The tail of a hollow motor in a robot's carriage needs a cover that steadies the shaft and holds the resolver, which must be turned for phasing and then clamped. From the carriage's end face, with its 58 mm bore and M4 threads on a 49 mm square, a 32 x 7 mm bearing lies 12 to 19 mm inside and must be free to shift as the shaft warms; the 48 mm resolver reaches from 9 mm inside to 3 mm outside, and a clamp ring bears on it with four M3 screws on a 54 mm circle, 20° above and below the horizontal. The resolver's lead, with a 13 mm wide plug on it, passes inward into the motor's bore; rubber stops stand 30.5 mm either side of the axis, at most 20 mm may project from the face, and 200 are needed yearly.

Bearing and resolver must both run true to the motor's bore. One piece of 6061 therefore has a 58 mm spigot, 21 mm long, and the spigot and the bearing's seat are milled in one set-up. The resolver's seat opens the other way, so it is bored in a second set-up, with the part centred by dial gauge on the bearing's seat.

The 32 mm seat is 12 mm long for a 7 mm bearing, so the outer ring can slide. Behind it a 48 mm seat, 17 mm deep, takes the resolver. The resolver fills 12 mm of this and leaves 5 mm for the clamp ring to enter.

A notch 16 mm wide in the spigot opens into the resolver's seat, so the lead goes through with its plug on. It starts 18.5 mm from the axis and leaves 2.5 mm of wall round the bearing.

The flange is 8 mm thick, well within the 20 mm allowed. At 60 mm square it clears the stops by 0.5 mm on each side.

The part in CadQuery (millimetres):

```python
"""Tail housing. The carriage's end face is at z = -75; z points along the motor's axis into the carriage, and y points up."""

import math
import cadquery as cq

PITCH = {3: 0.5, 4: 0.7, 5: 0.8, 6: 1, 8: 1.25}
TAP_DRILL = {3: 2.5, 4: 3.3, 5: 4.2, 6: 5, 8: 6.8}
CLEAR = {3: 3.4, 4: 4.5, 5: 5.5, 6: 6.6, 8: 9}
LEAD_IN = 0.5
SLIP = 0.04
B6804 = dict(d=20, outer=32, w=7)
CARRIAGE = dict(half_l=75, bolt=24.5)
X_STATOR = dict(d=58)  # 400 W hollow motor
X_RESOLVER = dict(d=48, z1=-66)
X_TAIL = dict(z0=-83, z1=-54, square=60, notch=(16, 18.5), ring_circle=54)


def circle_of(d, angles):
    return [(d / 2 * math.cos(math.radians(a)), d / 2 * math.sin(math.radians(a))) for a in angles]


def tap(body, plane, spots, m, depth):
    """A blind thread, with the tap drill's run-on."""
    thread = plane.pushPoints(spots).circle(m / 2).extrude(depth)
    run_on = plane.pushPoints(spots).circle(TAP_DRILL[m] / 2).extrude(depth + 2 * PITCH[m])
    return body.cut(thread).cut(run_on)


X_RING_ANGLES = (20, 160, 200, 340)

z0, z1, square, face = X_TAIL["z0"], X_TAIL["z1"], X_TAIL["square"], -CARRIAGE["half_l"]
back = cq.Workplane("XY", origin=(0, 0, z0))
front = cq.Workplane("XY", origin=(0, 0, face))

flange = back.rect(square, square).extrude(face - z0).edges("|Z").chamfer(3)
spigot = (
    front.circle((X_STATOR["d"] - SLIP) / 2)
    .extrude(z1 - face)
    .faces(">Z")
    .edges()
    .chamfer(LEAD_IN)
)
body = flange.union(spigot)

# bearing and resolver bores, with their lead-ins
body = body.cut(back.circle(B6804["outer"] / 2).extrude(z1 - z0))
body = body.faces(">Z").edges(cq.selectors.RadiusNthSelector(0)).chamfer(LEAD_IN)
body = body.cut(back.circle(X_RESOLVER["d"] / 2).extrude(X_RESOLVER["z1"] - z0))
body = body.faces("<Z").edges("%CIRCLE").chamfer(LEAD_IN)

# passes the resolver's lead with its plug on
width, bottom = X_TAIL["notch"]
notch = (
    front.center(0, (bottom + square) / 2)
    .rect(width, square - bottom)
    .extrude(z1 - face)
    .edges("|Z")
    .fillet(5.5)
)
body = body.cut(notch)

bolts = (
    back.rarray(2 * CARRIAGE["bolt"], 2 * CARRIAGE["bolt"], 2, 2)
    .circle(CLEAR[4] / 2)
    .extrude(face - z0)
)
body = body.cut(bolts)
body = tap(body, back, circle_of(X_TAIL["ring_circle"], X_RING_ANGLES), 3, 5.8)

result = body
```
